- Holds a frameless motor behind a gear, centred on it, and closes the gear's grease room.
- z = 0 on the chassis face, positive away from the gear; y up from the shaft's axis.
- Gear ring: 70 mm diameter, stands 2 mm out of the chassis. Twelve M3 screw heads on a 62 mm circle, at 15 degrees and then every 30, reach z = 5.
- Chassis threads: six M3 on an 81 mm circle, at 50 degrees and then every -56.
- Shaft seal 12 × 19 × 3, from z = 2.5; bearing 12 × 21 × 5, from z = 7.
- Stator: core 60 mm, z = 13 to 24.5; windings 57 mm, z = 9 to 28.5. Leads leave toward -x at z = 26.
- Brake carrier: lands at z = 29.5, centred on 62 mm by a spigot 2 mm deep; four M3 on a 68 mm circle, at 45 degrees and then every 90. Two M3 studs at x = 32.5, y = ±10 reach 1.5 mm past it.
- Room: radius 45, y up to 35.5.
- Motor torque 0.66 Nm; motor heat.
- 200 a year.

Torque is small here; alignment, heat and sealing decide. The housing is turned from a 6061 slug, which leads the stator's heat to the chassis through a 7.5 mm wall and an 88 mm flange.

A recess fits over the protruding gear ring, so the gear itself centres the motor. Seal and bearing seats lie on the same axis. The stator is bonded in a 60 mm bore against a shoulder at z = 13, with 1 mm between windings and floor.

The gear's screw heads would hit a plain floor. They stand in a ring pocket, which leaves 2.6 mm of floor, enough to hold grease. The flange goes on with sealant.

The top is milled flat at y = 34.6 to stay within the room. The 70 mm gear ring reaches past that, so a small window lets it through. The window interrupts the flange's face, so sealant also goes on the rim of the gear ring's end face: there it alone closes a 0.1 mm gap, over a land 0.5 mm wide at its narrowest, between the ring pocket and the 0.3 mm chamfer on the gear ring's edge. A slot 6.5 mm wide lets the leads out, and two shallow holes clear the studs. Four M3 threads take the brake carrier.

The model, in build123d:

```python
"""Motor housing. Shuts the gear's grease room, on flange sealant; the gear ring's screw heads stand in a ring pocket.

The chassis face, z = 0 in the brief, is at z = -10.5 here.
"""

import math
from build123d import *

PITCH = {2: 0.4, 3: 0.5, 4: 0.7, 5: 0.8, 6: 1.0, 8: 1.25, 12: 1.75}
CORE = {2: 1.6, 3: 2.5, 4: 3.3, 5: 4.2, 6: 5.0, 8: 6.8, 12: 10.2}
CLEAR = {2: 2.4, 3: 3.4, 4: 4.5, 5: 5.5, 6: 6.6, 8: 8.5}
flat_top = 34.6  # the housing's flat, 0.9 inside the room
chassis_near = -10.5
bolt_angles = [50 - 56 * k for k in range(6)]
motor_circle = 81
gear_d = 70
gear_near = -8.5
gear_circle = 62
gear_notch = 32
stator_d = 60
stator_far = -1.5
stack_far = 2.5
stack_near = 14
housing_radius, housing_flange, housing_near, seat_near, seat_circle = 37.5, 44, 19, 23.5, 68
front_bearing = -3.5
motor_seal = -8
head_holes = [(32.5, -10), (32.5, 10)]
spacer_stud = 6


def polar(radius, angle):
    return radius * math.cos(math.radians(angle)), radius * math.sin(math.radians(angle))


def circle_of(diameter, angles):
    return [polar(diameter / 2, a) for a in angles]


def spread(count, first=0):
    return [first + 360 * k / count for k in range(count)]


def on_top(points, z):
    return [Pos(x, y, z) for x, y in points]


def chamfered(profile):
    """The corners of a profile; a third number is a chamfer at that corner."""
    points = []
    for k, (r, z, *size) in enumerate(profile):
        if not size:
            points.append((r, z))
            continue
        for other in (profile[k - 1], profile[(k + 1) % len(profile)]):
            share = size[0] / math.dist((r, z), other[:2])
            points.append((r + (other[0] - r) * share, z + (other[1] - z) * share))
    return points


def half_section(profile):
    """The sketch from which a round piece is revolved: (radius, z) corners."""
    with BuildSketch(Plane.XZ) as section:
        with BuildLine():
            Polyline(*chamfered(profile), close=True)
        make_face()
    return section.sketch


def block(x0, x1, y0, y1, z0, z1, mode=Mode.ADD):
    with Locations(((x0 + x1) / 2, (y0 + y1) / 2, (z0 + z1) / 2)):
        Box(abs(x1 - x0), abs(y1 - y0), abs(z1 - z0), mode=mode)


def drill(places, diameter, depth):
    with Locations(*places):
        Cylinder(diameter / 2, depth, align=(Align.CENTER, Align.CENTER, Align.MAX), mode=Mode.SUBTRACT)


def tap(places, size, depth):
    """A blind thread, with the core hole two pitches deeper."""
    drill(places, size, depth)
    drill(places, CORE[size], depth + 2 * PITCH[size])


def flatten():
    block(-60, 60, flat_top, 70, -60, 60, Mode.SUBTRACT)


motor_bolts = circle_of(motor_circle, bolt_angles)
seat_bolts = circle_of(seat_circle, spread(4, 45))


def gear_window(z0, z1):
    """The gear ring stands out through the flat top."""
    block(-gear_notch / 2, gear_notch / 2, gear_circle / 2 - 2, flat_top + 1, z0, z1, Mode.SUBTRACT)


housing_wall, gear_lid, head_room = stator_far - 1, gear_near + 0.1, gear_near + 3.4
motor_housing_profile = [(8.5, front_bearing), (10.5, front_bearing), (10.5, front_bearing + 5, 0.3), (13, front_bearing + 5), (13, housing_wall), (stator_d / 2 - 1, housing_wall), (stator_d / 2 - 1, stack_far), (stator_d / 2, stack_far),
                         (stator_d / 2, housing_near - 2.2, 0.4), (stator_d / 2 + 1, housing_near - 2.2), (stator_d / 2 + 1, housing_near, 0.3), (housing_radius, housing_near, 0.5), (housing_radius, -4.5), (housing_flange, -4.5, 0.5),
                         (housing_flange, chassis_near, 0.5), (gear_d / 2, chassis_near, 0.4), (gear_d / 2, gear_lid), (9.5, gear_lid, 0.3), (9.5, motor_seal + 3), (8.5, motor_seal + 3)]
lead_slot = 6.5

with BuildPart() as housing:
    revolve(half_section(motor_housing_profile), Axis.Z)
    flatten()
    gear_window(chassis_near, gear_lid)
    with BuildSketch(Plane.XY.offset(gear_lid)):
        Circle(gear_d / 2 - 0.8)
        Circle(12.5, mode=Mode.SUBTRACT)
        with Locations((0, flat_top - 1.5)):
            Rectangle(gear_d, 5, align=(Align.CENTER, Align.MIN), mode=Mode.SUBTRACT)
    extrude(amount=head_room - gear_lid, mode=Mode.SUBTRACT)
    block(-housing_radius - 1, 1 - stator_d / 2, -lead_slot / 2, lead_slot / 2, stack_near - 2, housing_near, Mode.SUBTRACT)
    drill(on_top(motor_bolts, -4.5), CLEAR[3], 6)
    tap(on_top(seat_bolts, housing_near), 3, 7)
    drill(on_top(head_holes, housing_near), CLEAR[3], spacer_stud + 1 - (seat_near - housing_near))  # room for the two studs that come through the brake carrier

result = housing.part
```
